- Links the upper arm and forearm of a 10 kg robot and holds the elbow and roll drives. Each kilogram loads the shoulder.
- Datum: elbow axis, along y; x forward, z up; mm.
- Elbow gear: seat y −36, pilot 122, sixteen M6 on 135. Its motor, opposite: seat y 22, pilot 110, four M8 on 145.
- Roll axis: along x at z 160. Gear seat x 203, pilot 90, twelve M4 on 102.
- Roll motor: 60 square, 140 long, 54 beside the roll axis toward +y. It enters from the rear on a plate at x −72, bounded by arcs of radius 74 round the axis and 66 round a point 41 toward +y.
- Cable box: face y −82, centre x 97, z 155; four M5 on 78 × 130.
- Stop pin: 18 across, parallel to y, radius 91, 46° above x; 20 kN.
- Loads: 612 Nm at the elbow; 252 Nm tilts the roll gear.
- Splashes. 400 a year.

Two drives cross at right angles, with room for cables between them. That calls for a cored casting: A356 in sand, aged to T6, with walls of 5 to 6 mm. At 400 a year a die would cost too much for each piece.

The elbow hub has a radius of 86 mm and the rear round the roll axis 74 mm. Together they just fill the 160 mm between the axes. The rear swells toward +y to hold the roll motor.

Gear and motor seats are bored to H7 after casting, and milling from four sides reaches every face. The elbow gear's M6 screws go 12 mm into the aluminium, twice their diameter. At 9 kN each, friction holds 0.15 × 16 × 9 kN × 67.5 mm = 1,460 Nm against 612.

The elbow motor's screw holes end in cast bosses, which keep them out of the grease. The stop pin sits 40 mm deep in a boss of its own.

CAD program (CadQuery, mm):

```python
"""Elbow housing."""

import math
import cadquery as cq

ELBOW_OFFSET = 160                     # J3 to the J4 axis
STOCK = 3
DRAFT = 1.5
LEAD_IN = 0.6                          # chamfer at the mouth of every H7 seat
BONDED = 0.04                          # the play of a seat for retaining compound
ZERO_PIN, ZERO_NOTCH = 6, 3            # every axis is zeroed by a gauge pin in two reamed holes, or by a key as wide in two notches of this depth
GASKET = 0.8
PITCH = {4: 0.7, 5: 0.8, 6: 1, 8: 1.25}


def near(y, x=0, z=0):
    return cq.Plane((x, y, z), (1, 0, 0), (0, -1, 0))


def far(y, x=0, z=0):
    return cq.Plane((x, y, z), (1, 0, 0), (0, 1, 0))


def ahead(x, y=0, z=0):
    return cq.Plane((x, y, z), (0, 1, 0), (1, 0, 0))


def astern(x, y=0, z=0):
    return cq.Plane((x, y, z), (0, 1, 0), (-1, 0, 0))


def polar(r, angle):
    return r * math.cos(math.radians(angle)), r * math.sin(math.radians(angle))


def ring(d, count, start=0):
    return [polar(d / 2, start + 360 * k / count) for k in range(count)]


def corners(w, h):
    return [(a * w / 2, b * h / 2) for a, b in ((-1, -1), (1, -1), (1, 1), (-1, 1))]


def lean(height, draft=DRAFT):
    return height * math.tan(math.radians(draft))


def outline(plane, points):
    """A closed wire through (x, y), or (x, y, radius) where the corner is rounded."""
    path = []
    for before, here, after in zip(points[-1:] + points[:-1], points, points[1:] + points[:1]):
        p = cq.Vector(*here[:2])
        if len(here) < 3:
            path.append((p,))
            continue
        a, b = (cq.Vector(*before[:2]) - p).normalized(), (cq.Vector(*after[:2]) - p).normalized()
        half = a.getAngle(b) / 2
        leg = here[2] / math.tan(half)
        path.append((p + a * leg, p + (a + b).normalized() * (here[2] * (1 / math.sin(half) - 1)), p + b * leg))
    wire = cq.Workplane(plane).moveTo(path[-1][-1].x, path[-1][-1].y)
    for start, *arc in path:
        wire = wire.lineTo(start.x, start.y)
        if arc:
            wire = wire.threePointArc(*[(v.x, v.y) for v in arc])
    return wire.close()


def oblong(plane, w, h, r):
    return outline(plane, [(*p, r) for p in corners(w, h)])


def flared(plane, w, h, r, height, draft):
    """A drafted block on the plane, w by h at its top."""
    wider = lean(height, draft)
    return oblong(plane, w + 2 * wider, h + 2 * wider, r + wider).extrude(height, taper=draft)


def egg(plane, r1, r2, span):
    """Two circles, the second further along x by span, joined by their tangents."""
    angle = math.degrees(math.acos((r1 - r2) / span))
    (ax, ay), (bx, by) = polar(r1, angle), polar(r2, angle)
    return (
        cq.Workplane(plane)
        .moveTo(ax, ay)
        .threePointArc((-r1, 0), (ax, -ay))
        .lineTo(span + bx, -by)
        .threePointArc((span + r2, 0), (span + bx, by))
        .close()
    )


def spin(plane, profile):
    """Revolves a profile of (radius, height) about the plane's normal."""
    return outline(cq.Plane(plane.origin, plane.xDir, -plane.yDir), profile).revolve(360, (0, 0), (0, 1))


def spin_each(plane, spots, profile):
    places = [cq.Plane(plane.toWorldCoords(p), plane.xDir, plane.zDir) for p in spots]
    return cq.Workplane().newObject([spin(place, profile).val() for place in places])


def holes(plane, spots, d, depth, thread=0, through=False):
    """A pattern of holes that go in against the plane's normal. Threads are plain, at the major diameter."""
    r = core = d / 2
    profile = [(0, 0), (r, 0)]
    if thread:
        core = round(d - PITCH[d], 2) / 2
        profile += [(r, -thread), (core, -thread)]
    profile += [(core, -depth), (0, -depth - (0 if through else lean(core, 20)))]
    return spin_each(plane, spots, profile)


def tapped(plane, spots, size, length, grip):
    """The threads of a screwed joint, whose heads stand grip above the plane."""
    thread = math.ceil(length - grip + 1.5 * PITCH[size])
    return holes(plane, spots, size, thread + math.ceil(3 * PITCH[size]), thread)


def seat(plane, steps, top=STOCK + 1):
    """A stepped round bore: (diameter, height of its floor, "H7" if it fits) from the mouth inward."""
    profile, mouth = [(0, top)], top
    for d, floor, *fit in steps:
        profile += [(d / 2 + LEAD_IN, mouth), (d / 2, mouth - LEAD_IN)] if fit else [(d / 2, mouth)]
        profile.append((d / 2, floor))
        mouth = floor
    return spin(plane, profile + [(0, mouth)])


def flat(plane, w, h, cutter=50, top=STOCK + 1):
    """A milled face or pocket: all that stands on the plane within w by h, as a cutter of that diameter leaves it."""
    return oblong(plane, w, h, cutter / 2).extrude(top)


J3_FLANGE, J3_BACK = 145, 122          # diameters of the reducers
J4_FLANGE, J4_BACK = 115, 90
# screws: spots, size, length, grip
J3_CASE_SCREWS = (ring(135, 16, 11.25), 6, 30, 18)
J4_CASE_SCREWS = (ring(102, 12, 15), 4, 20, 9)
BIG_PILOT = 110
MOTOR_BOSS = (21, 27)      # a cast boss keeps each motor screw's hole out of the grease room: diameter, depth from the motor's face
STOP_D, STOP_DEPTH, STOP_SLEEVE = 18, 40, 28      # takes the loaded forearm's 100 J within 7 mm, at under 20 kN
PORT = 6

MOTOR_TURN = 158                   # the elbow motor about its axis
BIG_MOTOR_SCREWS = (ring(145, 4, 45 + MOTOR_TURN), 8, 25, 12)
J3_SEAT_Y = -36
STOP_LUGS = (138.6, -120.6)                                                      # the angles of the upper arm's two stop lugs about the elbow axis; the stop pin meets their flat flanks 3 degrees past the ends of the elbow's range
J3_ZERO_R = 80                                                                   # through a stop lug into the elbow, with the forearm square to the arm
BARREL_R, BARREL_X, BARREL_END, ELBOW_REAR, ELBOW_WALL = 75, 140, 218, -72, 6
REAR_EGG = (74, 66, 41)            # the rear's section: it swells on the far side round the J4 motor
REAR_MOUTH = (60, 53, REAR_EGG[2])
J3_BOSS_R, J3_NEAR, J3_FAR, WEB_Y = 86, -62, 22, -48
STRUT = [(-60, 0), (78, -2), (176, 106), (176, 150), (-60, 150)]
J4_SEAT_X = 203
J4_AXIS = ahead(0, 0, ELBOW_OFFSET)
PIN_XZ, PIN_BOSS = polar(91, 46), 38
ELBOW_PIN_AT = near(J3_NEAR, *PIN_XZ)
J3_ZERO_AT = near(J3_NEAR, *polar(J3_ZERO_R, 90 - STOP_LUGS[1]))
ELBOW_PADS, PAD_W, PAD_TOP = [(-40, 40), (100, 180)], 36, 240      # two cast pads on its back, from and to
INSPECTION_HOLE, INSPECTION_AT = 24, near(WEB_Y, 100, 58)
ELBOW_BOX = (92, 146)
ELBOW_BOX_Y = -82
ELBOW_BOX_XZ = (97, 155)
ELBOW_BOX_WINDOW = (66, 112)
ELBOW_BOX_SCREWS = (corners(78, 130), 5, 60, 49.5)
PLATE_T = 8
CAP_SEAT = 22
PLATE_AT = astern(ELBOW_REAR, 0, ELBOW_OFFSET)
CAP_SCREWS = ([(-67, 0), (6, 66), (6, -66), (100, 0)], 5, 40, PLATE_T + GASKET + CAP_SEAT)
PLATE_SCREWS = ([polar(67, 135), polar(67, -135), (77, 47), (77, -47)], 4, 12, 3.5)
PLATE_DOWEL, PLATE_DOWELS = 5, [polar(67, 110), (53, -58)]                       # the first locates the motor plate in a hole, the second clocks it in a slot
BUSH, BUSH_AT = 22, far(REAR_EGG[1] + REAR_EGG[2] - 1.5, 92, ELBOW_OFFSET)
NIPPLE_Y, NIPPLE_XZ = -BARREL_R - 2, (206, ELBOW_OFFSET - 2)
ELBOW_NIPPLE_AT = near(NIPPLE_Y, *NIPPLE_XZ)                                     # greases the roll seal; the J4 unit itself is closed
J3_NIPPLE_AT = astern(-J3_BOSS_R, -8)


def elbow_skin():
    rear = egg(ahead(ELBOW_REAR - STOCK, 0, ELBOW_OFFSET), *REAR_EGG).extrude(BARREL_X - ELBOW_REAR + STOCK - 10)
    rear = rear.cut(
        outline("XY", [(BARREL_X - 14, -110), (BARREL_X - 11, 0), (BARREL_X - 14, 110), (BARREL_X, 110), (BARREL_X, -110)])
        .extrude(300)
    )
    box_depth = -ELBOW_BOX_Y - 5
    box = flared(near(ELBOW_BOX_Y - STOCK + box_depth, *ELBOW_BOX_XZ), *ELBOW_BOX, 6, box_depth, 1)
    barrel = spin(J4_AXIS, [
        (0, BARREL_X - 20), (BARREL_R - 5, BARREL_X - 20), (BARREL_R - 5, BARREL_X - 8), (BARREL_R + 0.5, BARREL_X + 14, 30),
        (BARREL_R - 0.7, BARREL_END + STOCK), (0, BARREL_END + STOCK)])
    near_strut = outline(near(0), STRUT).extrude(-WEB_Y, taper=DRAFT)
    far_strut = outline(near(0), STRUT).extrude(J3_FAR + STOCK, taper=DRAFT).mirror("XZ")
    j3_boss = spin(near(0), [
        (0, -J3_FAR - STOCK), (J3_BOSS_R, -J3_FAR - STOCK), (J3_BOSS_R + 1.5, 0), (J3_BOSS_R - 0.5, STOCK - J3_NEAR, 5),
        (0, STOCK - J3_NEAR)])
    pin_face = cq.Workplane(near(J3_NEAR - STOCK + 0.5, *PIN_XZ)).circle((STOP_SLEEVE + 1) / 2).extrude(-22)
    pin_boss = spin(near(J3_NEAR + 21, *PIN_XZ), [(0, 0), (PIN_BOSS / 2 + lean(20, 1), 0), (PIN_BOSS / 2, 20), (0, 20)])

    skin = rear.union(box).union(barrel).union(near_strut).union(far_strut).union(j3_boss).union(pin_face).union(pin_boss)
    for side in (near, far):
        for x0, x1 in ELBOW_PADS:
            skin = skin.union(oblong(side(0, (x0 + x1) / 2, PAD_TOP - 8), x1 - x0, 16, 2).extrude(PAD_W / 2, taper=DRAFT))
        skin = skin.union(oblong(side(0, 144, 236), 28, 44, 5).extrude(6, taper=3))
    return skin.union(flared(near(NIPPLE_Y + 7, *NIPPLE_XZ), 18, 16, 5, 8, 8))


def elbow_room():
    r1, r2, span = REAR_EGG
    r = J4_BACK / 2 - STOCK
    mouth = egg(ahead(ELBOW_REAR - STOCK, 0, ELBOW_OFFSET), *REAR_MOUTH).extrude(24)
    rear = (
        egg(ahead(ELBOW_REAR + 18, 0, ELBOW_OFFSET), r1 - ELBOW_WALL, r2 - ELBOW_WALL, span)
        .extrude(BARREL_X - ELBOW_REAR - 38)
    )
    barrel = spin(J4_AXIS, [
        (0, 90), (64, 90), (64, BARREL_X - 8), (70, BARREL_X + 14), (70, J4_SEAT_X - 20, 8), (r, J4_SEAT_X - 20),
        (r, J4_SEAT_X + STOCK), (55, J4_SEAT_X + STOCK), (55, BARREL_END + STOCK), (0, BARREL_END + STOCK)])
    window = oblong(near(ELBOW_BOX_Y - STOCK, *ELBOW_BOX_XZ), *ELBOW_BOX_WINDOW, 14).extrude(-60)

    floor = J3_FAR - ELBOW_WALL
    passage = (
        oblong(near(floor, 11, 80), 130, 60, 6)
        .extrude(floor - J3_SEAT_Y)
        .cut(cq.Workplane(near(floor)).circle(J3_BOSS_R - 1).extrude(floor - J3_SEAT_Y))
    )
    strut = (
        outline(near(floor), [(70, 110), (72, 58, 10), (90, 26, 6), (162, 106, 6), (150, 125)])
        .extrude(J3_FAR - WEB_Y - 2 * ELBOW_WALL)
    )
    x0, x1 = ELBOW_PADS[0]                                      # the rear pad is cored out to the wall's thickness
    pad = (
        oblong(cq.Plane(((x0 + x1) / 2, 0, PAD_TOP - ELBOW_WALL)), x1 - x0 - 2 * ELBOW_WALL, PAD_W - 2 * ELBOW_WALL, 4)
        .extrude(-12)
    )
    room = mouth.union(rear).union(barrel).union(window).union(passage).union(strut).union(pad)
    return room.cut(cq.Workplane(ELBOW_PIN_AT).circle(PIN_BOSS / 2).extrude(-STOP_DEPTH - 5))


def elbow_gear_room():
    r, floor = J3_BACK / 2 - STOCK, -J3_SEAT_Y - 20
    room = spin(near(0), [
        (0, STOCK - J3_NEAR), (r, STOCK - J3_NEAR), (r, floor), (77, floor, 5), (77, -1, 5),
        (BIG_PILOT / 2 - STOCK, -1), (BIG_PILOT / 2 - STOCK, -J3_FAR - STOCK), (0, -J3_FAR - STOCK)])
    d, depth = MOTOR_BOSS
    return room.cut(spin_each(near(J3_FAR), BIG_MOTOR_SCREWS[0],
                              [(0, 0), (d / 2 + lean(depth, 3), 0), (d / 2, depth, 3), (0, depth)]))


ELBOW_CUTS = [
    # J3 reducer seat
    seat(near(0), [(2 * J3_BOSS_R + 2, -J3_NEAR), (J3_FLANGE + 2, -J3_SEAT_Y), (J3_BACK + 0.02, -J3_SEAT_Y - 21, "H7")],
         STOCK + 1 - J3_NEAR),
    tapped(near(J3_SEAT_Y), *J3_CASE_SCREWS),
    # seat of the stop pin
    seat(ELBOW_PIN_AT, [(STOP_SLEEVE + 2, 0)]),
    seat(ELBOW_PIN_AT, [(STOP_D + BONDED, -STOP_DEPTH, "H7")], 0),
    # zero pin
    holes(J3_ZERO_AT, [(0, 0)], ZERO_PIN, 10),
    # box face
    flat(near(ELBOW_BOX_Y, *ELBOW_BOX_XZ), 220, 190),
    tapped(near(ELBOW_BOX_Y, *ELBOW_BOX_XZ), *ELBOW_BOX_SCREWS),
    # inspection hole
    holes(INSPECTION_AT, [(0, 0)], INSPECTION_HOLE, 10, through=True),
    # lifting lug
    holes(near(-6), [(144, 249)], 8, 12, through=True),
    # seat of the grease nipple
    seat(ELBOW_NIPPLE_AT, [(24, 0)], 2),
    holes(ELBOW_NIPPLE_AT, [(0, 0)], PORT, 22, through=True),
    # J3 motor face
    flat(far(J3_FAR, 20, -4), 250, 180, 20),
    # J3 motor seat
    seat(far(J3_FAR), [(BIG_PILOT + 0.02, -22, "H7")], 0),
    tapped(far(J3_FAR), [(x, -z) for x, z in BIG_MOTOR_SCREWS[0]], *BIG_MOTOR_SCREWS[1:]),
    # way for the J3 cables
    seat(BUSH_AT, [(30, 0), (BUSH, -9)], 2),
    # J4 reducer seat
    seat(J4_AXIS, [(2 * BARREL_R + 4, BARREL_END), (J4_FLANGE + 2, J4_SEAT_X), (J4_BACK + 0.02, J4_SEAT_X - 21, "H7")],
         BARREL_END + STOCK + 2.5),
    tapped(ahead(J4_SEAT_X, 0, ELBOW_OFFSET), *J4_CASE_SCREWS),
    # zero notch, on the far side
    flat(ahead(BARREL_END - 10, BARREL_R - 0.5 - ZERO_NOTCH + ZERO_PIN, ELBOW_OFFSET), 2 * ZERO_PIN, ZERO_PIN, 5, 10),
    # rear face
    flat(astern(ELBOW_REAR, 16, ELBOW_OFFSET), 294, 176, top=STOCK + 3),
    tapped(PLATE_AT, *CAP_SCREWS),
    tapped(PLATE_AT, *PLATE_SCREWS),
    # dowels
    holes(PLATE_AT, PLATE_DOWELS, PLATE_DOWEL, 10),
    # seat of the J3 grease nipple
    seat(J3_NIPPLE_AT, [(14, 0)], 2),
    holes(J3_NIPPLE_AT, [(0, 0)], PORT, 11, through=True),
]

result = elbow_skin().cut(elbow_room()).cut(elbow_gear_room())
for tool in ELBOW_CUTS:
    result = result.cut(tool)
```
